- Joins a motor's magnet ring to the input pinion of a leg drive.
- Datum: the front end of the pinion's sleeve. The sleeve is 24.07 mm in diameter and 6 mm long, with a key 4 mm wide and 1.6 mm high. A 27 mm collar stands behind it.
- The pinion in front measures 23 mm over its tooth tips; the part goes on over it.
- The magnet ring has a 72 mm bore and reaches from 0 to 29 mm. It is pushed on from the front.
- A fixed reducer plate lies 0.9 mm in front of the datum. From behind, a fixed bearing neck of 24 mm diameter reaches to 8.5 mm from the datum, and the end shield's body to 34.5 mm.
- Torque peaks at 12.5 N m, at up to 4,000 rpm.
- 120 a year.

A bearing neck reaches inside the magnets, so the hub has to be a cup that opens to the rear. It is turned from 7075, light and true for 4,000 rpm.

The web is 6 mm thick, the length of the sleeve. Its 24 mm bore passes the 23 mm pinion, then presses onto the sleeve with 0.07 mm of interference. A slot 4 mm wide takes the key, with 0.2 mm of room above it. At peak torque the key carries 12.5 / 0.0128 = 980 N, about 110 MPa on its flank.

The rim is 71.96 mm outside and 68 mm inside. That leaves 0.02 mm all round for adhesive under the magnet ring. The bond is hardly loaded: 350 N over some 6,500 mm². A lip of 74 mm diameter, 1 mm thick, stops the ring at the rear, so no fixture is needed to set its depth.

The part in CadQuery (millimetres):

```python
"""Large rotor hub. The brief's datum, the front end of the pinion's sleeve, lies on z = 36; Z points to the rear."""

import cadquery as cq

LEAD_IN = 0.4

sleeve = 24  # of the pinion, wider than its tooth tips, over which the rotor's hub passes to sit on it
key = (4, 1.6)  # on that sleeve: width, height
stack, rotor_bore = 25, 72
stack_z = 38
KEY_ROOM = 0.2

key_top = sleeve / 2 + key[1]
bore, z0, z1 = rotor_bore, stack_z - 2, stack_z + stack + 2
sleeve_r, seat_r = sleeve / 2, (bore - 0.04) / 2

hub = (
    cq.Workplane("XZ")
    .polyline([
        (sleeve_r, z0),
        (seat_r - LEAD_IN, z0),
        (seat_r, z0 + LEAD_IN),
        (seat_r, z1),
        (bore / 2 + 1, z1),
        (bore / 2 + 1, z1 + 1),
        (bore / 2 - 2, z1 + 1),
        (bore / 2 - 2, z0 + 6),
        (sleeve_r + LEAD_IN, z0 + 6),
        (sleeve_r, z0 + 6 - LEAD_IN),
    ])
    .close()
    .revolve(360, (0, 0, 0), (0, 1, 0))
)

keyway = (
    cq.Workplane("XY", origin=(0, 0, z0))
    .box(key_top + KEY_ROOM, key[0], 6, centered=(False, True, False))
)

result = hub.cut(keyway)
```
